Inside a robot's wrist joint a hollow motor shaft spins at 3,070 rpm around a Ø10 cable tube, and grease creeps into the gap between them. A standard lip seal, 10 × 14 × 3, will close it by running on the tube. Your part carries that seal on the end of the shaft.

Take z = 0 at the shaft's tip. From there the shaft is Ø13.04 for 4.5 mm, then a Ø14 shoulder follows. It is alloy steel with an 11 mm bore, so its wall is only 1 mm. The seal has to sit directly beyond the tip, concentric with the shaft. Screw heads turn past at z = −5, and everything within Ø30 is otherwise free. No grease may leak between your part and the shaft. The only load is the seal's drag. Quantity: 3,600 a year.

A small turned steel sleeve does this. One end goes over the shaft and the other holds the seal, and both bores are cut in one chucking, so the seal runs true.

The sleeve is 7.5 mm long: 4.5 on the shaft, up to its shoulder, and 3 for the seal. That ends 2 mm short of the screw heads. The seal's seat is Ø14, and its back rests on the shaft's tip and a small step around it.

There is no room for screws, so the sleeve is pressed on, wet with retaining compound, which also closes the joint to grease. The bore is 13 mm H7, 0.04 mm under the shaft. The outside is Ø17, a 2 mm wall over the shaft. The grip strain of 0.04 / 13, shared with the shaft's 1 mm wall, gives about 215 MPa in the sleeve, and 250 at its bore, which C45 bears. Around the seal 1.5 mm remain.

The part in CadQuery (millimetres):

```python
"""Wrist seal sleeve."""

import cadquery as cq

EDGE = 0.3
NOSE = (-7, -2.5)  # of the rotor shaft, for the seal sleeve: from, to
TUBE_SEAL_W = 3
nose_d = 13
# cable tube with its seal and bearing
tube_seal_d = 14


def seal_sleeve():
    """Carries the inner lip seal. It is pressed on the rotor shaft's nose, wet with retaining compound; z = 0 is the nose's tip."""
    seat, r, top = tube_seal_d / 2, tube_seal_d / 2 + 1.5, NOSE[1] - NOSE[0]
    seal_end = cq.Workplane("XY").circle(r).circle(seat).extrude(-TUBE_SEAL_W)
    return (
        cq.Workplane("XY")
        .circle(r)
        .circle(nose_d / 2)
        .extrude(top)
        .union(seal_end)
        .faces("<Z")
        .edges()
        .chamfer(EDGE)
        .faces(">Z")
        .edges(cq.selectors.RadiusNthSelector(1))
        .chamfer(EDGE)
        .faces(">Z")
        .edges(cq.selectors.RadiusNthSelector(0))
        .chamfer(0.1)
    )


result = seal_sleeve()
```
